A navigation laser and an obstacle sensor stand ahead of a stacker's mast, high up, carried by an arm from each upright. This is the right-hand arm.

- The upright's flat outer face is 442 mm from the truck's centreline, 140 mm deep fore and aft, and ends 2,090 mm above the floor.
- The far end joins the rear of a nose plate, 387 mm ahead of the upright's front face. The plate is 180 mm wide and centred. Its top is level with the upright's, and it keeps its full width for at least 70 mm down.
- A 5 mm deck lies between the arms, its underside at 2,047 mm, from 234 to 387 mm ahead. Its edge runs at 44° to the centreline.
- The arm carries about 3 kg. Shake matters more than strength, since it blurs the laser's bearings.
- Sensor leads run along the top.
- Indoors; 150 a year.

Three kilograms at some 330 mm is only about 10 N m, so the shape is chosen for stiffness. A piece of 5 mm S235, laser-cut and folded twice, gives it without a separate joint at the corner.

The rear becomes a pad 136 mm long and 128 mm deep, welded flat on the upright. The bend starts 2 mm ahead of the upright's front face, so it clears the corner, and turns the web in by 44° along the deck's edge.

The web tapers from 128 mm to 70 mm at the nose, following the bending moment. A 45 mm flange along its top stiffens it sideways and gives the leads a shelf. The flange starts 70 mm past the bend, behind a relief notch, so the two folds don't meet.

The end is cut square to the arm. Only its outer edge touches the nose plate, and the gap behind it takes the weld.

CAD program (CadQuery, mm):

```python
"""Right arm.

x points ahead and is 0 at 146 behind the upright's front face; y is 0 on the truck's centreline, and right is -y; z is 0 on the floor.
"""

from math import cos, radians, sin
import cadquery as cq

HALF = 450  # half the width
SKIN = 8
INNER = HALF - SKIN
MAST_TOP = 2090
ARM_T = 5
ARM_R = 6
ARM_X = 148
ARM_ANGLE = 44
ARM_DEEP = 128
ARM_SLIM = 70
NOSE_X = 533

knee, low = ARM_T + ARM_R, MAST_TOP - ARM_DEEP
length = (NOSE_X - ARM_X - knee * sin(radians(ARM_ANGLE))) / cos(radians(ARM_ANGLE))


def on_bend(r, angle):
    """Point in x and y on the upright bend, at radius r and the given angle from its start."""
    return (ARM_X + r * sin(radians(angle)), ARM_R - INNER - r * cos(radians(angle)))


# Mounting plate and upright bend, drawn from above
plate = (
    cq.Workplane("XY", origin=(0, 0, low))
    .moveTo(12, -INNER)
    .lineTo(12, -INNER - ARM_T)
    .lineTo(ARM_X, -INNER - ARM_T)
    .threePointArc(on_bend(knee, ARM_ANGLE / 2), on_bend(knee, ARM_ANGLE))
    .lineTo(*on_bend(ARM_R, ARM_ANGLE))
    .threePointArc(on_bend(ARM_R, ARM_ANGLE / 2), (ARM_X, -INNER))
    .close()
    .extrude(ARM_DEEP)
    .edges("|Y and <X")
    .fillet(14)
)

# Tapered web, with a relief notch at the end of the top flange; local x points down, y along the arm
web = cq.Plane(
    origin=(*on_bend(ARM_R, ARM_ANGLE), MAST_TOP),
    xDir=(0, 0, -1),
    normal=(sin(radians(ARM_ANGLE)), -cos(radians(ARM_ANGLE)), 0),
)
arm_web = (
    cq.Workplane(web)
    .moveTo(0, 0)
    .lineTo(ARM_DEEP, 0)
    .lineTo(ARM_SLIM, length)
    .lineTo(knee, length)
    .lineTo(knee, 70)
    .lineTo(knee + 3, 70)
    .tangentArcPoint((knee + 5, 68), relative=False)
    .lineTo(knee + 5, 66)
    .tangentArcPoint((knee + 3, 64), relative=False)
    .lineTo(0, 64)
    .close()
    .extrude(ARM_T)
)

# Top flange with its bend, drawn in section across the arm
section = cq.Plane(origin=web.toWorldCoords((0, 70, 0)), xDir=-web.zDir, normal=web.yDir)
c45 = cos(radians(45))
flange = (
    cq.Workplane(section)
    .moveTo(-ARM_T, -knee)
    .lineTo(0, -knee)
    .threePointArc((ARM_R - ARM_R * c45, -knee + ARM_R * c45), (ARM_R, -ARM_T))
    .lineTo(ARM_R + 34, -ARM_T)
    .lineTo(ARM_R + 34, 0)
    .lineTo(ARM_R, 0)
    .threePointArc((ARM_R - knee * c45, -knee + knee * c45), (-ARM_T, -knee))
    .close()
    .extrude(length - 70)
)

result = plate.union(arm_web).union(flange)
```
